A Peltier module of 30 × 30 mm keeps samples at 28 °C in rooms of up to 32 °C, and its lower face needs a cooler of about 2 K/W. From the centre of that face, with y rearward, the plate above has a recess of 54 × 38 mm whose roof lies only 0.5 mm higher and must not be touched, and M3 screws come down at (±20, 0), reaching 3.5 mm below the face. A 50 mm fan with a 46 mm bore blows forward from y = 35, centred 32 mm below the face; its seat begins at y = 27 and a turning weight sweeps to y = −22. One side takes a thermal switch with an M3 stud 4 mm long, both sides take stick-on cable mounts 12 mm square, and the whole shakes in a 0.5 mm orbit; 200 a year.

Air comes from behind, so the fins must run from rear to front. That is a constant section, and I saw it from an aluminium extrusion; a year's pieces need only about 7 m.

The piece is 50 mm wide, 34 mm long and 40 mm high, which stays inside the recess and 5 mm clear of the turning weight. Eight fins of 1.4 mm stand at 5 mm pitch under a 5 mm base. With the sides and channel floors they offer about 225 cm². At an assumed 25 W/(m² K) that gives 1 / (0.0225 × 25) = 1.8 K/W, still to be tested.

The base is thick enough for the 3.5 mm of screw that reaches it. Both threaded holes come out in the 3.6 mm channels beside the outer fins, so no fin is cut.

The two sides are 3.2 mm thick. That gives the thermal switch six turns of thread and the cable mounts a flat face.

The part in CadQuery (millimetres):

```python
"""Heat sink."""

import cadquery as cq


def pair(*points):
    """The points, and their mirror images on the left."""
    return [(side * x, *rest) for side in (1, -1) for x, *rest in points]


def span(size, middle=0):
    return middle - size / 2, middle + size / 2


SINK = (50, 34, 40)
SINK_SCREWS = pair((20, 71))
SINK_CUTOUT_AT = (SINK[0] / 2, 9, -14)
SINK_SIDE = 3.2


def sink_section():
    """A base, two thick sides and eight fins; the two screws' holes come out between them."""
    (w, _, h), base, fin, pitch = SINK, 5, 1.4, 5
    fins = [(-w / 2, SINK_SIDE - w / 2), *(span(fin, pitch * (n - 3.5)) for n in range(8)), (w / 2 - SINK_SIDE, w / 2)]
    return [(w / 2, 0), (-w / 2, 0), *[p for a, b in fins for p in ((a, -base), (a, -h), (b, -h), (b, -base))][1:-1]]


sink = cq.Workplane("XZ").polyline(sink_section()).close().extrude(SINK[1] / 2, both=True)
screw_holes = cq.Workplane("XY").pushPoints([(x, 0) for x, _ in SINK_SCREWS]).circle(3 / 2).extrude(-5)
cutout_hole = cq.Workplane("YZ", origin=SINK_CUTOUT_AT).circle(3 / 2).extrude(-SINK_SIDE)

result = sink.cut(screw_holes).cut(cutout_hole)
```
